Design the propeller that turns anticlockwise, seen from above, on a 28 g toy quadcopter. It must lift 7 g at 34,000 rpm and about 10.5 g at 41,000 rpm, on no more than 0.4 mN m. It sits straight on a motor shaft 0.8 mm across that stands 5 mm out of the motor's top face, its tip bevelled by 0.15 mm. Taking that face as z = 0, a guard ring surrounds it with an inner radius of 16.9 mm at z = 1.1, 17.35 mm at z = 2.7 and 18.45 mm at its lip, z = 3.9. Above the lip there is free air. The hub must not rub on the motor, whose bush stands 0.25 mm proud of that face. Children pull the propeller off and press on a new one with their fingers, and it hits furniture now and then. Each drone has two of this hand, so 400,000 a year.

Tips run at about 70 m/s and meet furniture, so the blades must be tough rather than stiff: PA6, injection moulded.

Two blades reach a radius of 16.2 mm and run near the ring's lip, where about 1.2 mm of gap remains. The chord grows from 2.6 mm at the root to 6.5 mm at 12.5 mm radius, where the air is fast. The pitch is 15 mm, with the leading edge high. Sections are 0.74 mm thick in the middle and 0.38 mm at the edges.

The hub is 3.8 mm across and 6 mm tall. Its bore guides the shaft at 0.81 mm and grips it at 0.77 mm over only the last 1.3 mm, so that fingers can pull it off; I estimate 20 N, still to be tested. The bore ends on the shaft's tip at 4.3 mm depth, which keeps the hub 0.45 mm off the motor's bush. A 0.5 mm vent lets the air out as it is pressed on. But the bevel leaves the shaft's tip a flat of only 0.5 mm, no wider than the vent, so a square end to the bore would bear on a mere edge, and could sink by (0.77 − 0.5) / 2 = 0.14 mm under a hard push before the bevel bore on the whole of it. The bore therefore ends in a 45° cone, 0.14 mm deep, which fits the bevel and bears on it from the start, over 0.27 mm² seen along the shaft. The cone lies within the grip's 1.3 mm but costs no grip, as the bevelled shaft is too thin there to be gripped. How hard a push it stands there is still to be tested, together with the grip. The vent stays at 0.5 mm, as a narrower one would need too frail a core pin over its 1.7 mm length.

CAD program (FreeCAD, mm):

```python
"""Propeller CCW. z = 0 is the hub's foot, 0.7 mm above the motor's top face; MOTOR_TOP and HUB_Z are heights on the aircraft."""

import math
import FreeCAD as App
import Part
from FreeCAD import Vector

MOTOR_TOP = 17.6
SHAFT_D = 0.8
SHAFT_OUT = 5
HUB_D, HUB_Z, HUB_H, HUB_BORE, HUB_VENT = 3.8, 18.3, 6, SHAFT_D - 0.03, 0.5
HUB_GRIP = MOTOR_TOP + SHAFT_OUT - HUB_Z  # the bore ends on the shaft's tip, which keeps the hub off the motor
HUB_TIGHT_L, HUB_GUIDE = 1.3, SHAFT_D + 0.01  # only the bore's end is tight, so that fingers pull the propeller off (about 20 N)
BLADE_ROOT_R, BLADE_WIDEST_R, BLADE_TIP_R = 0.9, 12.5, 16.2
ROOT_CHORD, WIDEST_CHORD, BLADE_PITCH, CAMBER = 2.6, 6.5, 15, 0.06
BLADE_ROOT_Z, BLADE_TIP_Z = 2.7, 3  # the chord's middle, above the hub's foot
BLADE_T, BLADE_EDGE = 0.74, 0.38


def outline(points):
    """A polygon in the XZ plane through points (x, z) or (x, z, corner radius)."""
    at, corners = [Vector(p[0], 0, p[1]) for p in points], []
    for k, (_, _, *radius) in enumerate(points):
        back, ahead = (at[k - 1] - at[k]).normalize(), (at[(k + 1) % len(at)] - at[k]).normalize()
        r, half = sum(radius), back.getAngle(ahead) / 2
        if r:
            reach, depth = r / math.tan(half), r / math.sin(half) - r
            corners.append([at[k] + back * reach, at[k] + (back + ahead).normalize() * depth, at[k] + ahead * reach])
        else:
            corners.append([at[k]])
    edges = []
    for before, corner in zip(corners[-1:] + corners, corners):
        edges.append(Part.LineSegment(before[-1], corner[0]).toShape())
        if len(corner) == 3:
            edges.append(Part.Arc(*corner).toShape())
    return Part.Face(Part.Wire(edges))


def turned(points):
    """A section of points (r, z) or (r, z, corner radius), revolved about z."""
    return outline(points).revolve(Vector(0, 0, 0), Vector(0, 0, 1), 360)


def blade_row(t):
    """Radius, chord in plan, rise of the leading edge and height of the chord's middle; t runs from 0 at the root to 1 at the tip."""
    r = BLADE_ROOT_R + (BLADE_TIP_R - BLADE_ROOT_R) * math.sin(t * math.pi / 2)
    widening = math.sin(min((r - BLADE_ROOT_R) / (BLADE_WIDEST_R - BLADE_ROOT_R), 1) * math.pi / 2)
    rounding = (1 - (max(r - BLADE_WIDEST_R, 0) / (BLADE_TIP_R - BLADE_WIDEST_R + 0.05)) ** 3) ** 0.25
    chord = (ROOT_CHORD + (WIDEST_CHORD - ROOT_CHORD) * widening) * rounding
    return r, chord, chord * BLADE_PITCH / (2 * math.pi * math.hypot(r, 3)), BLADE_ROOT_Z + (BLADE_TIP_Z - BLADE_ROOT_Z) * r / BLADE_TIP_R


BLADE = [blade_row(k / 20) for k in range(20)]


def blade_line(row, u, lift=0):
    """A point of a blade's camber line; u runs from -1 at the trailing edge to 1 at the leading edge."""
    r, chord, rise, middle = row
    return Vector(r, u * chord / 2, middle + u * rise / 2 + CAMBER * chord * (0.5 - u * u) + lift)


def blade_section(row):
    face = lambda side: [blade_line(row, u, side * (BLADE_EDGE if u else BLADE_T) / 2) for u in (-1, 0, 1)]
    top, bottom = face(1), face(-1)
    return Part.Wire([
        Part.Arc(*top).toShape(),
        Part.LineSegment(top[2], bottom[2]).toShape(),
        Part.Arc(*bottom[::-1]).toShape(),
        Part.LineSegment(bottom[0], top[0]).toShape(),
    ])


def make_propeller_ccw():
    r = HUB_D / 2
    blade = Part.makeLoft([blade_section(row) for row in BLADE], True, False, False, 8)
    hub = turned([(0, 0), (r - 0.06, 0, 0.3), (r, BLADE_ROOT_Z), (r - 0.05, HUB_H, 1.4), (0, HUB_H)])
    propeller = hub.multiFuse([blade, blade.rotated(Vector(0, 0, 0), Vector(0, 0, 1), 180)]).removeSplitter()
    tight_z = HUB_GRIP - HUB_TIGHT_L
    cone_z = HUB_GRIP - (HUB_BORE - HUB_VENT) / 2  # the bore ends in a cone at 45 deg, which bears on the bevel of the shaft's tip
    bore = turned([(0, 0), (HUB_GUIDE / 2 + 0.25, 0), (HUB_GUIDE / 2, 0.3), (HUB_GUIDE / 2, tight_z - 0.2), (HUB_BORE / 2, tight_z), (HUB_BORE / 2, cone_z),
                   (HUB_VENT / 2, HUB_GRIP), (HUB_VENT / 2, HUB_H), (0, HUB_H)])
    return propeller.cut(bore).removeSplitter()


result = make_propeller_ccw()
Part.show(result)
```
